Users must see six tubes spinning at 3,000 rpm and be shielded from them: a loose one, 2.5 g when full, carries about 0.1 J. From the rim's centre (z up, front at -y), the tubes sweep a ball of 49.5 mm radius; the rim rests on a ledge round a raised deck 106.4 x 105.6 mm and 3.5 mm high, and the lid turns on two 2.5 mm spring pins at y 65.5, z 3.25, in posts 11 mm wide at x ±35, which also stop it at 92°. Shutting it must press a 3.8 mm wide switch lever at x 0, y -55 from 8 to 4 mm above the ledge against 0.3 N, one finger must work it, and it must stay where it is left; it is wiped with ethanol, and 10,000 a year are needed.

Clear polycarbonate is tough enough for a guard where acrylic could splinter, and it is injection moulded with an even 2.5 mm wall.

The base is a tray 112 mm square and 21 mm high, which leaves 0.3 mm beside the deck at each side. A dome rises from it to 55 mm. Its inside is a sphere of 52.3 mm radius, 3 mm clear of the tubes.

Four ears, 2.5 mm thick, stand 0.3 mm off the posts. Their 2.5 mm holes grip the spring pins, and that drag holds the lid at any angle. I estimate 175 N mm, or 1.4 N at the tab 125 mm away; this and its life under ethanol are to be tested.

The finger tab is at the front, where the lever arm is longest. Below it a notch, 8.4 mm wide and 4 mm high, takes the switch lever and presses it at the end of closing. Notch and tab need no slide; only the pin holes do.

The model, in build123d:

```python
"""Lid. A square tray with a dome over the rotor. The pins' drag, 1.4 N at the tab, holds it open, ajar or shut on the switch."""

from math import radians, tan
from build123d import *

DRAFT = 1
SLOPE = tan(radians(DRAFT))
HINGE_X, HINGE_Y, EAR_R, EAR_T, EAR_PLAY = 35, 65.5, 3.25, 2.5, 0.3
POST_W = 11
PIN_HOLE_D = 2.5
LID_W, LID_R, LID_H, LID_WALL = 112, 9.8, 21, 2.5
DOME_R = 49
DOME_TOP = 55  # 3 clear of the spinning tubes
TAB_R, TAB_Z, NOTCH_W, NOTCH_H = 7, 15, 8.4, 4
MARK_D, MARKS = 6, (90, 68)
EARS_X = [x * HINGE_X + e * (POST_W / 2 + EAR_PLAY + EAR_T / 2) for x in (-1, 1) for e in (-1, 1)]


def dome(base_r, top):
    """A spherical cap that stands on the underside of the lid's top."""
    rise = top - (LID_H - LID_WALL)
    radius = (base_r**2 + rise**2) / (2 * rise)
    with BuildPart() as cap:
        with BuildSketch(Plane.XZ):
            with BuildLine():
                RadiusArc((0, top), (base_r, top - rise), radius)
                Polyline((base_r, top - rise), (0, top - rise), (0, top))
            make_face()
        revolve()
    return cap.part


def lid_room():
    """The hollow inside the lid."""
    cap = dome(DOME_R, DOME_TOP - LID_WALL)
    with BuildPart() as room:
        with BuildSketch():
            RectangleRounded(LID_W - 2 * LID_WALL, LID_W - 2 * LID_WALL, LID_R - LID_WALL)
        extrude(amount=LID_H - LID_WALL, taper=DRAFT)
        fillet(room.edges().group_by(Axis.Z)[-1], 1)
        add(cap)
        with Locations((0, 0, LID_H - LID_WALL)):  # ejector marks
            with GridLocations(*MARKS, 2, 2):
                Cylinder(MARK_D / 2, 0.2)
            with GridLocations(*reversed(MARKS), 2, 2):
                Cylinder(MARK_D / 2, 0.2)
    return room.part


def hinge_ear():
    with BuildPart() as ear:
        with BuildSketch(Plane.YZ):
            with Locations((HINGE_Y, EAR_R)):
                Circle(EAR_R)
                Rectangle(HINGE_Y - LID_W / 2 + 1, 2 * EAR_R, align=(Align.MAX, Align.CENTER))
                Circle(PIN_HOLE_D / 2, mode=Mode.SUBTRACT)
        extrude(amount=EAR_T, both=True)
        with BuildSketch(Plane.XZ):  # draft both ways from the pin's level
            lean = EAR_R * SLOPE
            Polygon(*[(s * (EAR_T / 2 - lean * abs(k)), EAR_R * (1 + s * k)) for s in (1, -1) for k in (-1, 0, 1)], align=None)
        extrude(amount=-2 * HINGE_Y, mode=Mode.INTERSECT)
    return ear.part


cap, room, ear = dome(DOME_R + LID_WALL + 0.1, DOME_TOP), lid_room(), hinge_ear()
with BuildPart() as lid:
    with BuildSketch():
        RectangleRounded(LID_W, LID_W, LID_R)
    extrude(amount=LID_H, taper=DRAFT)
    fillet(lid.edges().group_by(Axis.Z)[-1], 3)
    add(cap)
    fillet(lid.edges(Select.NEW).filter_by(GeomType.CIRCLE), 1.5)
    # Finger tab, on a pad that drafts toward the rim
    with BuildSketch(Plane.XY.offset(TAB_Z)):
        with Locations((0, -LID_W / 2)):
            Circle(TAB_R)
    extrude(amount=LID_WALL)
    with BuildSketch(Plane.YZ):
        Polygon((-LID_W / 2 + 1, 0), (-LID_W / 2 + 1, TAB_Z), (-LID_W / 2 - TAB_Z * SLOPE, TAB_Z), (-LID_W / 2, 0), align=None)
    extrude(amount=TAB_R - 0.2, both=True)
    add(room, mode=Mode.SUBTRACT)
    # The notch presses the switch lever
    with BuildSketch(Plane.XZ.offset(LID_W / 2 + 1)):
        Trapezoid(NOTCH_W, NOTCH_H, 87, align=(Align.CENTER, Align.MIN))
    extrude(amount=-2 * LID_WALL, mode=Mode.SUBTRACT)
    with Locations(*[(x, 0) for x in EARS_X]):
        add(ear)

result = lid.part
```
